Middle section of a small sealed pod that carries a flashing light above an underwater vehicle. Distances from its rear end.
- The light must be seen from all round. Its lamp is 31.8 across and reaches from the rear end to 94.
- A cap closes the rear and a dome the front. Their shoulders are 68 across and stand 127 apart.
- Each has a spigot 18 long for a 58 bore, stepped up to 59.5 over the 8.8 next to its shoulder, with a 2.5 O-ring centred 13.3 from its shoulder, standing 0.5 proud.
- Each has two M3 threads, left and right, 6.5 from its shoulder.
- An antenna bracket is screwed to the back of the dome's spigot. Its foot reaches 27.3 from the axis, and with its screw heads it stands out 3.2 toward the lamp.
- A sheet cradle holds the pod round a 68 diameter, from 13 to 101. It is of aluminium and covers the lower half, up to 6 above the axis.
- Sea pressure 3.1 MPa for hours at a time; sunlight and salt. Five a year.

Light all round asks for a clear tube, and acrylic turns and polishes well. Bought tube isn't round enough for O-rings, so it is turned all over. The cradle hides the lamp from below; level from the side, only the top 10 of it shows over the cradle's edge. So the light isn't seen from all round as asked, and the tube can't mend that. Both sides of the cradle must be cut down to 16 below the axis between 32 and 82: the lamp then shows there in its full height, and 19 of sheet at either end still holds the pod. Straight below, mast and hull hide it in any case. Within about 5° of dead ahead and astern the white dome and cap still hide it, until the vehicle swings.

The sealing bores must be 58, which leaves a wall of only 5. Between them only the antenna bracket needs that bore. So from 5 behind the dome's spigot, 1.8 clear of the bracket's screw heads, the tube narrows to 42 inside: a wall of 13, still 5 clear of the lamp all round. At the inner face the hoop stress is 2 × 3.1 × 34² / (34² − 21²) = 10 MPa. With a wall of 5 throughout it would be 23; the short thin ends lean on the thick middle.

The end load is π × 29² × 3.1 = 8.2 kN. Spread over the end ring of 766 mm², that is 11 MPa.

The screw holes are 3.4 mm and would cut an O-ring sliding past. So the first 9 mm of each bore is 0.8 wider in radius, and the ring passes them untouched before a taper squeezes it.

The part in build123d (millimetres):

```python
"""Pod tube. It lies along x, which runs forward; its rear end is at x = 206."""

from collections import namedtuple
from math import sqrt
from build123d import *

X, Y, Z = Vector(1, 0, 0), Vector(0, 1, 0), Vector(0, 0, 1)
LEAD = (0.8, 2.2)
POD_RELIEF = 9
POD_R = 34
POD_BORE = 29
POD_FROM = 206
POD_TO = 333
POD_SPIGOT = 18
POD_SCREW_IN = 6.5
POD_WAIST, POD_ROOM = 21, 5  # between its sealing bores the tube is 13 thick, which keeps the hoop stress to 10 MPa at 305 m; room behind the dome for the bracket's screw heads


def at(point, z_dir=Z, x_dir=None):
    z_dir = Vector(z_dir)
    return Location(Plane(Vector(point), x_dir=x_dir or (Y if abs(z_dir.Y) < 0.9 else X).cross(z_dir), z_dir=z_dir))


def outline(points, plane=Plane.XY):
    """A face through points; a third number is the radius of the arc that leads to its point, positive if it turns right."""
    edges = []
    for a, b in zip(points[-1:] + points[:-1], points):
        p, q = Vector(*a[:2]), Vector(*b[:2])
        if len(b) > 2:
            rise = abs(b[2]) - sqrt(b[2] ** 2 - (q - p).length ** 2 / 4)
            edges.append(Edge.make_three_point_arc(p, (p + q) / 2 + Z.cross(q - p).normalized() * (rise if b[2] > 0 else -rise), q))
        elif (q - p).length > 1e-6:
            edges.append(Edge.make_line(p, q))
    return Face(Wire(edges)).moved(plane.location)


def turn(profile, axis=Axis.X, mode=Mode.ADD):
    """Revolves a profile of (place along the axis, radius)."""
    revolve(outline(profile, Plane.XY if axis == Axis.X else Plane.ZX), axis, mode=mode)


def mouth(face, way, r, lead=LEAD, relief=0):
    """The lead-in of a sealing bore that runs from face along way; it begins behind the relief, in which the screw holes lie."""
    wide = r + lead[0]
    return [(face, wide + 0.4), (face + 0.4 * way, wide)] * bool(relief) + [(face + relief * way, wide), (face + (relief + lead[1]) * way, r)]


CLEAR = {3: 3.4, 4: 4.5, 5: 5.5, 6: 6.6, 8: 8.4}
Bore = namedtuple("Bore", "at along d depth tap tap_depth sink ream pitch", defaults=(0, 0, 0, 0, 0))  # a drilled hole; along points into the work; pitch: if not the usual one


def plain(point, along, d, depth, sink=0):
    return Bore(Vector(point), Vector(along), d, depth, sink=sink)


def drill(holes):
    """Cuts holes with their drill points, threads and countersinks."""
    tools = []
    for h in holes:
        r, top = (h.ream or h.d) / 2, (h.tap or h.ream or h.d) / 2
        lip = [(-1, h.sink / 2 + 1), (h.sink / 2 - top, top)] if h.sink else [(-1, top)]
        thread = [(h.tap_depth, top), (h.tap_depth, r)] if h.tap else []
        section = outline([(-1, 0), *lip, *thread, (h.depth, r), (h.depth + 0.6 * r, 0)], Plane.ZX)
        tools.append(Solid.revolve(section, 360, Axis.Z).moved(at(h.at, h.along)))
    add(tools, mode=Mode.SUBTRACT)


POD_BOLTS = {end: [(X * x, way) for way in (Y, -Y)] for end, x in (("cap", POD_FROM + POD_SCREW_IN), ("dome", POD_TO - POD_SCREW_IN))}
DOME_FACE = POD_TO - POD_SPIGOT
WAIST_X = POD_FROM + POD_SPIGOT + 1, DOME_FACE - POD_ROOM
POD_TUBE = [(POD_FROM, POD_R), (POD_TO, POD_R), *mouth(POD_TO, -1, POD_BORE, relief=POD_RELIEF), (WAIST_X[1], POD_BORE), (WAIST_X[1], POD_WAIST), (WAIST_X[0], POD_WAIST), (WAIST_X[0], POD_BORE),
            *mouth(POD_FROM, 1, POD_BORE, relief=POD_RELIEF)[::-1]]
POD_TUBE_HOLES = [plain(p + way * POD_R, -way, CLEAR[3], 7) for end in POD_BOLTS.values() for p, way in end]

with BuildPart() as tube:
    turn(POD_TUBE)
    drill(POD_TUBE_HOLES)

result = tube.part
```
